Job: a non-return valve in a pool robot's filter. Water comes out of an upright wall into the debris basket. When the pump stops, nothing may wash back.

The opening is 224 mm wide and 36 mm high, centred, from z 160 to z 196 above the floor. Above it, at z 201.5, three pegs of 2.9 mm stand out of the wall at x −80, 0 and 80. Once the valve is on them, they are staked hot into heads 7 mm across and 0.8 mm high. A collar surrounds the place and leaves room to x ±117 and up to z 207.

The flow of 16 m³/h must open the valve by itself, with little loss, and it must fall shut again when the flow ends. It sees chlorinated water, sand, leaves and some sun when the basket dries. 30,000 a year.

At 16 m³/h the water passes the opening at 0.55 m/s. That is about 150 Pa, or 1.2 N over the 8,000 mm². A hinged plate with a spring could stick on sand at so small a force, so I let a sheet of rubber be both valve and hinge.

EPDM stands chlorine and sun better than nitrile. At 1.5 mm it bends along its top edge in the flow, and its own spring and weight bring it back against the wall.

The sheet is 232 × 50.5 mm. It laps the opening by 4 mm at the sides and the bottom, and stays at least 1 mm clear of the collar at the sides, so it can't catch. Three 3 mm holes go over the pegs, with 5 mm of rubber above their centres against tearing. The staked heads lap the rubber by 2 mm round each hole, so the flow can't push it off. Corners are rounded to 3 mm. A flat outline like this is cut from sheet with a steel-rule die, which costs far less than a rubber mould.

The model, in build123d:

```python
"""Flap, drawn lying flat: y is the height above the floor, and z runs from the wall's face into the basket."""

import math
from build123d import *

RISER_OUTLET = (112, 160, 196)
FLAP_PEGS = (-80, 0, 80)
FLAP = 1.5
FLAP_HOLE = 3
FLAP_PEG_Z = RISER_OUTLET[2] + 5.5


def outline(points, plane=Plane.XY):
    """A closed outline of lines; a third number rounds that corner."""
    corners = [(Vector(p[0], p[1]), p[2] if len(p) > 2 else 0) for p in points]
    ends = []
    for k, (p, r) in enumerate(corners):
        a, b = (corners[k - 1][0] - p).normalized(), (corners[(k + 1) % len(corners)][0] - p).normalized()
        half = math.acos(max(-1, min(1, a.dot(b)))) / 2
        ends.append([p + a * (r / math.tan(half)), p + (a + b).normalized() * (r / math.sin(half) - r), p + b * (r / math.tan(half))] if r else [p])
    edges = []
    for k, e in enumerate(ends):
        edges += [Edge.make_three_point_arc(*e)] if len(e) == 3 else []
        edges.append(Edge.make_line(e[-1], ends[(k + 1) % len(ends)][0]))
    return plane.from_local_coords(Wire(edges))


def offset_points(points, by):
    """The corners of a counter-clockwise outline after its sides have moved outward."""
    moved = []
    for k, p in enumerate(points):
        a, b = (Vector(*p[:2]) - Vector(*points[k - 1][:2])).normalized(), (Vector(*points[(k + 1) % len(points)][:2]) - Vector(*p[:2])).normalized()
        shift = Vector(a.Y + b.Y, -a.X - b.X) * (by / (1 + a.dot(b)))
        radius = [max(p[2] + by * math.copysign(1, a.cross(b).Z), 0.4)] if len(p) > 2 and p[2] else []
        moved.append((p[0] + shift.X, p[1] + shift.Y, *radius))
    return moved


def oblong(x0, x1, y0, y1, r=0):
    return [(x0, y0, r), (x1, y0, r), (x1, y1, r), (x0, y1, r)]


def prism(points, start, end, plane=Plane.XY, draft=0.0):
    """An outline drawn out along the plane's normal. With draft it narrows from start to end."""
    first = outline(points, plane.offset(start))
    if not draft:
        return Solid.extrude(Face(first), plane.z_dir * (end - start))
    return Solid.make_loft([first, outline(offset_points(points, -abs(end - start) * math.tan(math.radians(draft))), plane.offset(end))], True)


def flap_outline():
    return oblong(-RISER_OUTLET[0] - 4, RISER_OUTLET[0] + 4, RISER_OUTLET[1] - 4, FLAP_PEG_Z + 5, 3)


with BuildPart() as flap:
    add(prism(flap_outline(), 0, FLAP))
    with Locations(*((x, FLAP_PEG_Z) for x in FLAP_PEGS)):
        Hole(FLAP_HOLE / 2)

result = flap.part
```
